Wanted: a ventilated cover for the side of a robot's body between its wheels, 1,000 a year, one design for left and right. It is seen through openings in an outer trim panel. Sizes in mm: x from the robot's centreline, y from mid-wheelbase, z above ground.
- Body: floor underside z = 61, wall outer face x = 173. Threaded M4 points in the floor at x = 158, y = ±54, and in the wall at z = 139, y = ±54.
- Trim's inner face: from x = 191.7 at z = 130, bowing out to x = 213 at z = 59. It must not touch. The trim lifts off before the cover is fitted or removed.
- Trim openings: an arch, y = ±41 at z = 88 widening to ±63 at the foot; and a window, y = ±37 at z = 112 to ±51 at z = 126.5.
- Tyres come to y = ±80.
- A belt idler's screw sits on the wall at y = 0, z = 118, with a washer 18 mm across. They stand out 5 mm, and move down when the belt is tightened.
- Air must reach vents in the wall. Splashes and stones; removable for service.

Stones hit this low on the body, so I use 1.52 mm steel sheet, laser cut and bent, then painted.

Three bends make the whole cover. A foot runs under the floor, a sloping face goes from x = 210 at the bottom to 188.5 at z = 130, then a short top turns in to a flange on the wall. The straight face stays inside the bowed trim all the way up. The top's underside, at z = 128.5, clears the idler's washer by 1.5 mm. The length of 128 mm leaves 16 mm to the tyres at each end.

I put 3 mm holes at 6 mm pitch only behind the arch and the window, with a few millimetres to spare at the sides, since the rest is hidden. The four M4 screws go in from two directions across the bends, so their holes are 5.2 mm and bend error doesn't stop them. The part is symmetric end to end, so turning it round makes the other side's cover.

The model, in CadQuery:

```python
"""Side grille."""

import math
import cadquery as cq

SHEET = 1.52
WIDE = 5.2  # for M4 screws that meet their nuts across bends or welds
SKIRT_Y = 98
SKIRT_OUTLINE = [(SKIRT_Y, 141), (87, 134), (66, 120), (78, 58.5), (63, 58.5), (41, 88)]  # y, z
SKIRT_WINDOW = [(51, 126.5), (37, 112)]
TUB_X = 173
FLOOR_Z = 61
MESH_D, MESH_PITCH, MESH_RISE = 3, 6, 5.2
SIDE_Y, SIDE_TOP, SIDE_FOOT_X = 64, (188.5, 130), 210
SIDE_SCREW_Y, SIDE_SCREW_Z, SIDE_SCREW_X = 54, 139, 158
SIDES = (1, -1)

foot_z = FLOOR_Z - SHEET
run, rise = SIDE_FOOT_X - SIDE_TOP[0], SIDE_TOP[1] - foot_z
slope = math.hypot(run, rise) / rise  # length along the face per unit of height


def mesh(low, high):
    """Staggered hole centres on the sloping face, between two level rows that are given by their half width and height."""
    (low_y, low_z), (high_y, high_z) = low, high
    start, length = (low_z - foot_z) * slope, (high_z - low_z) * slope
    holes = []
    for row in range(int(length / MESH_RISE) + 1):
        half = low_y + (high_y - low_y) * row * MESH_RISE / length
        across = [(k + row % 2 / 2) * MESH_PITCH for k in range(-40, 40)]
        holes += [(u, start + row * MESH_RISE) for u in across if abs(u) <= half]
    return holes


def back_x(z):
    """Where the back of the sloping panel is at a height."""
    return SIDE_FOOT_X - SHEET * slope - (z - foot_z) * run / rise


section = [(SIDE_SCREW_X - 9, foot_z), (SIDE_FOOT_X, foot_z), SIDE_TOP, (TUB_X + SHEET, SIDE_TOP[1]), (TUB_X + SHEET, SIDE_SCREW_Z + 7)]
ledge_z = SIDE_TOP[1] - SHEET
back = [(section[0][0], FLOOR_Z), (back_x(FLOOR_Z), FLOOR_Z), (back_x(ledge_z), ledge_z), (TUB_X, ledge_z), (TUB_X, section[-1][1])]

grille = cq.Workplane("XZ").polyline(section + back[::-1]).close().extrude(SIDE_Y, both=True)

# bends of inside radius SHEET
for inside, outside in ((back[1], section[1]), (back[2], section[2]), (section[3], back[3])):
    for (x, z), radius in ((inside, SHEET), (outside, 2 * SHEET)):
        grille = grille.edges(cq.selectors.NearestToPointSelector((x, 0, z))).fillet(radius)

face = cq.Plane(origin=(SIDE_FOOT_X, 0, foot_z), xDir=(0, 1, 0), normal=(rise, 0, run))
holes = mesh((SIDE_Y - 4, foot_z + 8), (SKIRT_OUTLINE[-1][0] + 3, SKIRT_OUTLINE[-1][1] + 1))
holes += mesh((SKIRT_WINDOW[1][0] + 3, SKIRT_WINDOW[1][1] - 4), (SKIRT_WINDOW[0][0] + 3, SIDE_TOP[1] - 6))

result = (
    grille
    .copyWorkplane(cq.Workplane(face))
    .pushPoints(holes)
    .circle(MESH_D / 2)
    .cutBlind(-SHEET)
    .copyWorkplane(cq.Workplane("XY", origin=(SIDE_SCREW_X, 0, FLOOR_Z)))
    .pushPoints([(0, s * SIDE_SCREW_Y) for s in SIDES])
    .hole(WIDE, SHEET)
    .copyWorkplane(cq.Workplane("YZ", origin=(TUB_X + SHEET, 0, SIDE_SCREW_Z)))
    .pushPoints([(s * SIDE_SCREW_Y, 0) for s in SIDES])
    .hole(WIDE, SHEET)
)
```
